Design the pressing face for the larger piston of a two-part adhesive cartridge.

- The piston is soft plastic, 60 mm in diameter and 12 mm thick, in a barrel of 60 mm bore. The face must spread the load over it without touching the barrel.
- The push comes from a 14 mm rod on the same axis. The rod's shoulder rests 14 mm above the piston and carries an M8 stud 12 mm long. A small gap must remain there, so that a fresh cartridge can be slid in from the side.
- Nothing may stand out below the pressing face.
- Load: up to 2 kN down. On the way back the part leaves the piston behind.
- It travels 155 mm, most of it inside the barrel, whose wall may be a little oval.
- 120 a year.

A disc of 56 mm leaves 2 mm all round, enough for an oval barrel or a slightly leaning rod, and still supports nearly all of the piston. It is 13.5 mm high at the hub, which leaves a 0.5 mm gap over a fresh piston and covers the 12 mm stud.

Bending is greatest at the hub and fades toward the rim, so the back is a cone from 13.5 mm down to 4 mm. With 2 kN spread over the face, the stress beside the rod is about 14 MPa. That is low for aluminium 6061, which also keeps the moving weight down.

It is turned from bar and tapped M8 right through. The flat top, 16 mm across, takes the rod's whole shoulder, so the thread carries no thrust. A 0.5 mm chamfer on the lower edge leads it into the barrel.

CAD program (FreeCAD, mm):

```python
"""Large disc. z is measured up from the foot of the cartridge's barrels; the top of a fresh piston lies at z = 174."""

import FreeCAD as App
import Part
from FreeCAD import Vector

ROD_D = 14
ROD_FOOT = 188
DISC_Z = 174.5
BARREL_BORE = (19, 60)


def lathe(points):
    """Revolves corners (radius, z) about z."""
    corners = [Vector(r, 0, z) for r, z in points]
    face = Part.Face(Part.makePolygon(corners + corners[:1]))
    return face.revolve(Vector(0, 0, 0), Vector(0, 0, 1), 360)


d = BARREL_BORE[1] - 4

plate = lathe([(4, DISC_Z), (d / 2 - 0.5, DISC_Z), (d / 2, DISC_Z + 0.5), (d / 2, DISC_Z + 4), (ROD_D / 2 + 1, ROD_FOOT), (4, ROD_FOOT)])

result = plate
Part.show(result)
```
